This piece holds two inductive switches inside a clamp's head and closes the back of the sensor's housing. Datum: the middle of the housing's lower edge, on the head's rear face; x outward, z up.

Switches: 4.7 x 8 x 16 mm, sensing 4 mm from one end, tripping when an edge is 0.8 mm short of that point. Steel targets pass at x -12.6. The "open" target's lower edge stops at z 11.5, the "closed" one's upper edge at z 74.2. The closed switch needs setting by ±0.5 mm.

Room: 17 mm wide, in front of a wall at x -6.3 above z 27.5, with a roof at z 82.8. Below z 27.5 the rear is open. From z 0 to 7.5 the carrier passes through a cut-out in the clamp's flange, 17.2 mm wide, with its front wall at x -12 and 2 mm corner radii; below z 0 the cylinder's rear face lies at x -12 too. The housing's recess is 31.8 mm wide, 1.2 mm deep, z 0.9 to 20.8. An M8 plug's 7 mm neck, with 6 mm flats, is shared with the housing at x 0.

With the sensor lowered 16 mm, a 4 mm hex key must reach a screw at z 17.5 inside the head. Resin fills the inside. 1,500 a year.

One switch must sit low and the other some 55 mm higher, in front of a wall, so the carrier becomes a deep keel with a tall finger. Glass-filled PBT is moulded in one piece, as a trough that takes switches, leads and resin from behind.

The finger is 81 mm high, 16.6 mm wide and 5 mm thick, and slides up between the targets and the head's wall. Its front lies at x -11.7. The switches sit flush in windows there, 0.9 mm from the targets. The lower window fits closely; the upper one is 17 mm long, which gives the ±0.5 mm for setting. Ribs guide both switches.

A 5.2 mm hole at z 33.5 lines up with the screw when the sensor is let down, and a collar keeps resin out of it. Two 1.2 mm wings close the housing's back, with 0.1 mm of play all round for the bond.

The model, in FreeCAD:

```python
"""Sensor carrier."""

import math

import FreeCAD as App
import Part
from FreeCAD import Vector

CYL_DEPTH = 30
CYL_HEIGHT = 74.5
FLANGE_T = 7.5
HEAD_Z = CYL_HEIGHT + FLANGE_T
PILOT_H = 3
GATE_X = CYL_DEPTH / 2
BODY_X = 27
SHAFT_X, SHAFT_Z = -19.5, 151
ROOM_FLOOR = HEAD_Z + PILOT_H
OPENING = 105
CRANK, LINK, OVER_CENTRE = 18, -SHAFT_X, 2
KNEE_Z = SHAFT_Z + CRANK
PIN_Z = KNEE_Z + LINK * math.sin(math.radians(OVER_CENTRE))


def travel(angle):
    """How far the fork has come down when the shaft has opened by this angle."""
    a = math.radians(angle)
    x, z = SHAFT_X + CRANK * math.sin(a), SHAFT_Z + CRANK * math.cos(a)
    return PIN_Z - z + math.sqrt(LINK**2 - x**2)


STROKE = travel(OPENING)
STEM_PIN_Z = -13
BLOCK_H = 12
BLOCK_Z = ROOM_FLOOR + 1 + STROKE
LOCK_Z = BLOCK_Z + BLOCK_H / 2
FLAG_STEP = -8
FLAG_EDGE = PIN_Z + STEM_PIN_Z + FLAG_STEP
TRIM = 0.5  # each way: the flag in its slot and the closed switch in its window are set on gauges
SENSOR_H = 29.5
SENSOR_WALL = 1.4
DRAFT = 1
TRAY_HALF = 15.3
TRAY_LOW = 1.5
TRAY_HIGH = 20.2
LID_T, LID_LAP, LID_PLAY = 1.2, 0.6, 0.1
KEEL_X, KEEL_HALF, KEEL_H, KEEL_FLOOR, KEEL_R = GATE_X + 0.3 - BODY_X, 8.3, 27.3, 1.2, 1.5
SWITCH, SWITCH_EYE, SWITCH_PLAY = (4.7, 8, 16), 4, 0.1  # the sensing face is SWITCH_EYE from the end without the lead
SWITCH_LEAD = 0.8  # a switch trips when an edge is this far short of the middle of its sensing face
CLOSED_WINDOW = 0.4  # 'closed' comes on this far before the stop; dead centre lies 0.68 before it
OPEN_EYE = BLOCK_Z - STROKE + 0.5  # sees the lock block's lower edge at the end of the stroke
CLOSED_EYE = FLAG_EDGE - CLOSED_WINDOW + SWITCH_LEAD
SWITCH_Z = (OPEN_EYE - SWITCH_EYE - CYL_HEIGHT, CLOSED_EYE + SWITCH_EYE - SWITCH[2] - CYL_HEIGHT)  # their lower ends
FINGER_H, FINGER_X, FINGER_LEAD, RIB_T, RIB_H = 81, KEEL_X + 5, 1.5, 1, 2.5
KEYHOLE_D, KEYHOLE_DROP = 5.2, 16  # with the sensor let down so far, a 4 mm key reaches the lock screw through the finger
KEYHOLE_Z = LOCK_Z - STROKE + KEYHOLE_DROP - CYL_HEIGHT
PLUG_NECK_D = 7
PLUG_FLATS = 6


def outline(x, half, low, high, r):
    """A rectangular wire with rounded corners, across the x axis."""
    k = r * (1 - math.sqrt(0.5))

    def line(*points):
        return Part.LineSegment(*[Vector(x, y, z) for y, z in points]).toShape()

    def arc(*points):
        return Part.Arc(*[Vector(x, y, z) for y, z in points]).toShape()

    return Part.Wire([
        line((-half + r, low), (half - r, low)),
        arc((half - r, low), (half - k, low + k), (half, low + r)),
        line((half, low + r), (half, high - r)),
        arc((half, high - r), (half - k, high - k), (half - r, high)),
        line((half - r, high), (-half + r, high)),
        arc((-half + r, high), (-half + k, high - k), (-half, high - r)),
        line((-half, high - r), (-half, low + r)),
        arc((-half, low + r), (-half + k, low + k), (-half + r, low)),
    ])


def lid_outline(x, play=0.0):
    a, low, high = TRAY_HALF + LID_LAP - play, TRAY_LOW - LID_LAP + play, TRAY_HIGH + LID_LAP - play
    return outline(x, a, low, high, 1)


def plug_seat():
    """The M8 plug's neck lies half in the cover and half in the carrier."""
    height = TRAY_LOW + 2
    neck = Part.makeCylinder(PLUG_NECK_D / 2, height, Vector(0, 0, -1))
    flats = Part.makeBox(PLUG_NECK_D + 2, PLUG_FLATS, height, Vector(-PLUG_NECK_D / 2 - 1, -PLUG_FLATS / 2, -1))
    return neck.common(flats)


def above_finger(reach=20):
    """What lies behind the finger, above the keel."""
    corners = [(FINGER_X, KEEL_H), (0, KEEL_H - 0.4), (reach, KEEL_H - 0.4), (reach, FINGER_H + reach), (FINGER_X, FINGER_H + reach)]
    points = [Vector(x, reach, z) for x, z in corners]
    return Part.Face(Part.makePolygon(points + points[:1])).extrude(Vector(0, -2 * reach, 0))


def drafted_pin(d, x, length):
    """A round pin along x at the keyhole, thinner towards its far end."""
    r = d / 2
    return Part.makeCone(r, r - length * math.tan(math.radians(DRAFT)), length, Vector(x, 0, KEYHOLE_Z), Vector(1, 0, 0))


def carrier_room():
    """What the core of the carrier's mould forms: a trough, with a window and two ribs for each switch, which sits flush with the front.."""
    floor, half = KEEL_X + KEEL_FLOOR, KEEL_HALF - SENSOR_WALL
    low, high = TRAY_LOW - 0.2, FINGER_H - SENSOR_WALL
    inset = (LID_T - floor) * math.tan(math.radians(DRAFT * 0.6))
    room = Part.makeLoft([
        outline(LID_T, half, low, high, 1),
        outline(floor, half - inset, low + inset, high - inset, 1 - inset),
    ], True, True)
    room = room.fuse(plug_seat()).removeSplitter()
    width = SWITCH[1] + 2 * SWITCH_PLAY
    ribs, windows = [], []
    for z, trim in zip(SWITCH_Z, (SWITCH_PLAY, TRIM)):
        for y in (-width / 2 - RIB_T, width / 2):
            ribs.append(Part.makeBox(RIB_H, RIB_T, SWITCH[2] - 4, Vector(floor, y, z + 2)))
        windows.append(Part.makeBox(KEEL_FLOOR, width, SWITCH[2] + 2 * trim, Vector(KEEL_X, -width / 2, z - trim)))
    # a collar keeps the potting out of the keyhole
    collar = drafted_pin(KEYHOLE_D + 2 * RIB_T, floor, FINGER_X - floor)
    return room.cut(ribs + [collar]).multiFuse(windows).removeSplitter()


def finger_outline(x, inset=0.0):
    half, top = KEEL_HALF - inset, FINGER_H - inset
    lead = FINGER_LEAD - inset * (2 - math.sqrt(2))
    corners = [(-half, inset), (half, inset), (half, top - lead), (half - lead, top), (-half + lead, top), (-half, top - lead)]
    points = [Vector(x, y, z) for y, z in corners]
    return Part.makePolygon(points + points[:1])


part = Part.makeLoft([
    finger_outline(0),
    finger_outline(KEEL_X, -KEEL_X * math.tan(math.radians(DRAFT * 0.6))),
], True, True)
long_edges = [e for e in part.Edges if abs(e.CenterOfMass.x - KEEL_X) < 0.01 and e.Length > 2 * KEEL_HALF]
part = part.makeFillet(KEEL_R, long_edges)
part = part.cut(above_finger())

# two wings close the back of the cover
wings = Part.Face(lid_outline(0, LID_PLAY)).extrude(Vector(LID_T, 0, 0))
gap = KEEL_HALF - SENSOR_WALL
wings = wings.cut(Part.makeBox(LID_T, 2 * gap, 2 * SENSOR_H, Vector(0, -gap, -SENSOR_H)))
part = part.fuse(wings).removeSplitter()

part = part.cut(carrier_room())
part = part.cut(drafted_pin(KEYHOLE_D, KEEL_X, FINGER_X - KEEL_X))

result = part.removeSplitter()
Part.show(result)
```
